- A small open loop on the side of a pump, through which a loose line can be guided.
- It mounts on two M5 threads in one flat vertical plane. From the lower thread, the upper one is 61.2 mm up and 20.5 mm to the right, seen from outside the pump.
- The lower seat is a round boss 18 mm across; the upper seat is the side of a flange.
- Between the seats, the pump's round barrel comes within 2 mm of that plane.
- The loop may reach up to 60 mm sideways from the lower thread.
- Pull from the line: up to 50 N, in the plane of the seats.
- Under water, among silt; no edge may cut the line.
- One per pump, 50 a year.

Round rod has no edge to cut a line, so I bend the loop from 6 mm stainless 304 rod. One bend is enough: 29 mm from the lower screw to the bend, 130° at 20 mm radius, then 37 mm to the upper screw. This lands exactly on the two threads and reaches 52 mm sideways.

The ends are pressed flat to 2.4 mm and pierced 6 mm for the M5 screws, which avoids welded tabs. Each flat is 14 mm long and about 12 mm wide, so the lower one rests on its 18 mm boss. The flats lie level with the back of the rod. The rod therefore stays on the outer side of the seat plane and clears the barrel by 2 mm.

Each flat stands out 2.9 mm beyond the rod on both sides. With square edges and corners it could cut a line that slides along the rod to a screw, so the edges of both flats are rounded to 1 mm and their corners to 3 mm. This leaves a level face 9.8 mm wide, enough for an M5 button head of 9.5 mm. The rod's necks start inside the flats, so that no edge stands out where they meet.

If one leg alone took the whole pull, 50 × 49 / 21.2 gives 116 MPa, which this steel bears.

The part in CadQuery (millimetres):

```python
"""Guide loop. The origin is the lower thread, on the plane of the seats; y points up and z away from the pump."""

import math
import cadquery as cq

GUIDE_D, GUIDE_R, GUIDE_BEND = 6, 20, 130  # a wire loop beside the barrel
GUIDE_LEGS = (29, 37)
GUIDE_FOOT = 14
GUIDE_HOLE = 6
GUIDE_EDGE, GUIDE_CORNER = 1, 3  # radii of the flats, which mustn't cut the line


def polar(r, degrees, centre=(0, 0)):
    return centre[0] + r * math.cos(math.radians(degrees)), centre[1] + r * math.sin(math.radians(degrees))


GUIDE_CENTRE = (GUIDE_LEGS[0], GUIDE_R)
GUIDE_KNEE = polar(GUIDE_R, GUIDE_BEND - 90, GUIDE_CENTRE)
GUIDE_FEET = [((0, 0), 0), (polar(GUIDE_LEGS[1], GUIDE_BEND, GUIDE_KNEE), GUIDE_BEND + 180)]  # each x points along its leg
GUIDE_FLAT = (1.96 * GUIDE_D, 0.4 * GUIDE_D)

(width, thickness), r = GUIDE_FLAT, GUIDE_D / 2
neck = GUIDE_FOOT / 2 + 1.2 * GUIDE_D
root = GUIDE_FOOT / 2 - 2 * GUIDE_EDGE  # each neck starts inside its flat, clear of the screw's head

flat = (
    cq.Workplane("XY")
    .box(GUIDE_FOOT, width, thickness, centered=(True, True, False))
    .edges("|Z")
    .fillet(GUIDE_CORNER)
    .faces("<Z or >Z")
    .edges()
    .fillet(GUIDE_EDGE)
    .faces(">Z")
    .workplane(origin=(0, 0, thickness))
    .hole(GUIDE_HOLE)
)
foot = (
    cq.Workplane("YZ", origin=(root, 0, thickness / 2))
    .ellipse(width / 2 - GUIDE_EDGE, thickness / 2 - 0.1)
    .workplane(offset=neck - root)
    .center(0, r - thickness / 2)
    .circle(r)
    .loft()
    .union(flat)
)

# the feet lie on z = 0
path = (
    cq.Workplane("XY", origin=(0, 0, r))
    .moveTo(neck, 0)
    .lineTo(GUIDE_LEGS[0], 0)
    .threePointArc(polar(GUIDE_R, GUIDE_BEND / 2 - 90, GUIDE_CENTRE), GUIDE_KNEE)
    .lineTo(*polar(GUIDE_LEGS[1] - neck, GUIDE_BEND, GUIDE_KNEE))
)
loop = cq.Workplane("YZ", origin=(neck, 0, r)).circle(r).sweep(path)
for (x, y), angle in GUIDE_FEET:
    loop = loop.union(foot.rotate((0, 0, 0), (0, 0, 1), angle).translate((x, y, 0)))

result = loop
```
